Two folding blades are joined to a drone's motor by this part. Datum: the rotor's axis, on the motor's top face; mm.

- Motor face: 31 across, with four M3 threads on a 23 circle, at 45 degrees to the line of the blades. A shaft head, 12.88 across and 2 high, centres the part.
- Blades turn about upright axes 26 either side of the centre, on bushes of 10 bore.
- Stacked on each pivot: washer 1, blade root 6.2, washer 1, and a disc spring 1.15 high that must be squeezed by exactly 0.3. A flat strap, 2 thick, closes both stacks and is held by an M4 screw at each pivot.
- Washers are 21 across.
- Loads: 118 N of lift; 2.2 kN outward from each blade at 5,973 rpm; 2.64 N m of torque.
- Outdoors, with chemical spray. 6,000 yearly.

The blades' pull decides this part. It acts 4.1 mm up each post, so a post standing alone would see 2.2 kN x 4.1 mm = 9 N m. At 9.94 mm across, with its M4 hole, that is about 96 MPa. Posts milled in one piece with a 7075-T6 plate carry this easily and have no joint to work loose.

Each post is 9.05 mm high: 1 + 6.2 + 1 + 0.85. The strap comes up solid on the posts, so the spring's squeeze depends on this height and not on how hard someone tightens the screws.

The plate is 5 mm thick, 72 long and 32 wide, tapering toward the posts. Across the 13 mm centre bore, 95 mm² is left; the pull loads it to 2.2 kN / 95 mm² + 14.5 N m / 79 mm³ = 207 MPa at worst, bending included. Posts and bore are cut in one set-up, since any offset between them is imbalance. Anodising protects it from the spray.

CAD program (build123d, mm):

```python
"""Hub yoke."""

import math
from build123d import *

HUB_PCD = 23
SHAFT_HEAD_D = 13
PIVOT_R = 26
YOKE_T = 5
YOKE_R = 17
BUSH_BORE = 10
ROOT_T = 6.2
WASHER_T = 1
BLADE_SPRING = (20, 10.2, 0.5, 1.15, 0.3)  # DIN 2093 C 20: 200 N, so that a blade drags with 0.3 N m
POST_H = ROOT_T + 2 * WASHER_T + BLADE_SPRING[3] - BLADE_SPRING[4]  # the strap seats on the posts
CLEAR = {3: 3.4, 4: 4.5}


def turned(point, degrees):
    """A point of the plan, turned about the origin."""
    c, s = math.cos(math.radians(degrees)), math.sin(math.radians(degrees))
    return (point[0] * c - point[1] * s, point[0] * s + point[1] * c)


def both_sides(half):
    """A whole outline from its right half."""
    return [*half, *((-x, y) for x, y in reversed(half) if abs(x) > 1e-6)]


def outline(points, plane=Plane.XY, radius=0):
    with BuildSketch(plane) as sketch:
        Polygon(*points, align=None)
        if radius:
            fillet(sketch.vertices(), radius)
    return sketch.sketch


def prism(points, z0, z1, taper=0.0, plane=Plane.XY, radius=0):
    """An outline carried from z0 to z1 along the plane's normal, narrowing by its draft."""
    with BuildPart() as part:
        extrude(outline(points, plane.offset(z0), radius), z1 - z0, dir=plane.z_dir)
        if taper:
            sides = part.faces().filter_by(Axis(plane.origin, plane.z_dir), reverse=True)
            draft(sides, plane.offset(z0), math.copysign(taper, taper * (z1 - z0)))
    return part.part


UP = (Align.CENTER, Align.CENTER, Align.MIN)
HUB_SCREWS = [turned((HUB_PCD / 2, 0), 45 + 90 * n) for n in range(4)]
YOKE = both_sides([(12, -YOKE_R + 1), (PIVOT_R + 10, -8), (PIVOT_R + 10, 8), (12, YOKE_R - 1)])
YOKE_CORNER, POST_PLAY = 9, 0.06

with BuildPart() as part:
    add(prism(YOKE, 0, YOKE_T, radius=YOKE_CORNER))
    with PolarLocations(PIVOT_R, 2):
        Cylinder((BUSH_BORE - POST_PLAY) / 2, YOKE_T + POST_H, align=UP)
    chamfer(part.edges().filter_by(GeomType.CIRCLE).group_by(Axis.Z)[-1], 0.3)
    with PolarLocations(PIVOT_R, 2):
        Hole(2, YOKE_T + POST_H)
    with Locations(*HUB_SCREWS):
        Hole(CLEAR[3] / 2, 12)
    Hole(SHAFT_HEAD_D / 2, 12)

result = part.part
```
